- Goods and spilt drinks must stay in a robot's upper cabin when its door opens. This piece is the raised edge at the cabin's mouth, and it bridges the gap toward the doors.
- Datum: middle of the cabin floor's front edge; y forward, z up.
- The cabin is an ABS tub, 320 mm wide inside. Its flat front flange lies at y = 0 and continues below the floor and to both sides.
- When the cabin is open, the doors' top edges in front of it stand at z = 14; guests pull bags out over them.
- A door slides past in front. Its rearmost edge is at y = 19.5, with inner corners of about 50 mm radius. Two screw heads on its back, at x = ±124, reach to y = 17.85 and pass the cabin's mouth too.
- Load: 7.5 kg of goods pushing forward at 1.8 m/s² (14 N), or resting on the edge (75 N).
- Wiped daily; no crevice for dirt on the cabin side.
- Yearly need: 2,000.

The edge has to stand just above the doors' top edges, so that a bag slides off it and not against them. With its top at z = 15 it clears them by 1 mm.

It reaches 16.5 mm forward, which leaves 3 mm to the passing door's edge but only 1.35 mm to the two screw heads behind it, and its ends curve with that door's corners. That makes it about 350 mm wide, so it overlaps the flange on both sides of the mouth.

A solid bar of this section would sink as it cools. The piece is therefore an upturned trough with 2.5 mm walls, open below, injection-moulded in ABS. Being the same plastic as the tub, it bonds well to it, and the joint also seals.

The back wall goes 12 mm below the floor to give the bond a strip along the full width. The front leans by 0.5 mm for draft, and the top edges are rounded to 1 mm for hands and bags.

CAD program (CadQuery, mm):

```python
"""Threshold, drawn in its place in the robot: the front is -Y, z = 0 is the ground, and the brief's datum lies at (0, -205, 605)."""

import math
import cadquery as cq

HALF_W, HALF_D, CORNER = 210, 245, 70
SIDE_Y = 166
WRAP_Y = SIDE_Y + 1.5                                  # where the doors and the rear panel end
UPPER_TOP = 934
UPPER_TRAVEL = 315
LOWER_TOP = UPPER_TOP - UPPER_TRAVEL                   # level with the top of the open upper door
CABIN_Y = -205
LIP, LIP_INSET = 15, 23.5                              # the upper floor lies this far under its threshold
UPPER_FLOOR = LOWER_TOP + 1 - LIP


def tan(degrees):
    return math.tan(math.radians(degrees))


def nose(inset):
    """Plan of the front end up to the side seam; its flanks have 1 degree of draft."""
    half, depth = HALF_W - inset, HALF_D - inset
    front = half - (depth - WRAP_Y) * tan(1)
    points = [(half, -WRAP_Y), (front, -depth), (-front, -depth), (-half, -WRAP_Y)]
    return cq.Sketch().polygon([*points, points[0]]).vertices("<Y").fillet(CORNER - inset).reset()


def make_threshold():
    """Sealed to the upper liner, it keeps goods and spills in and bridges the gap to the doors' tops."""
    top, foot = UPPER_FLOOR + LIP, UPPER_FLOOR - 12

    def form(wall):
        body = (
            cq.Workplane("XY", origin=(0, 0, foot - wall))
            .placeSketch(
                nose(LIP_INSET + wall),
                nose(LIP_INSET + wall + 0.5).moved(cq.Location((0, 0, top - foot))),
            )
            .loft(ruled=True)
        )
        front = (
            cq.Workplane("YZ")
            .polyline([(-250, foot - 5), (CABIN_Y - wall, foot - 5), (CABIN_Y - wall - 0.3, top + 3), (-250, top + 3)])
            .close()
            .extrude(HALF_D, both=True)
        )
        return body.intersect(front)

    return form(0).faces(">Z").edges().fillet(1).cut(form(2.5))


result = make_threshold()
```
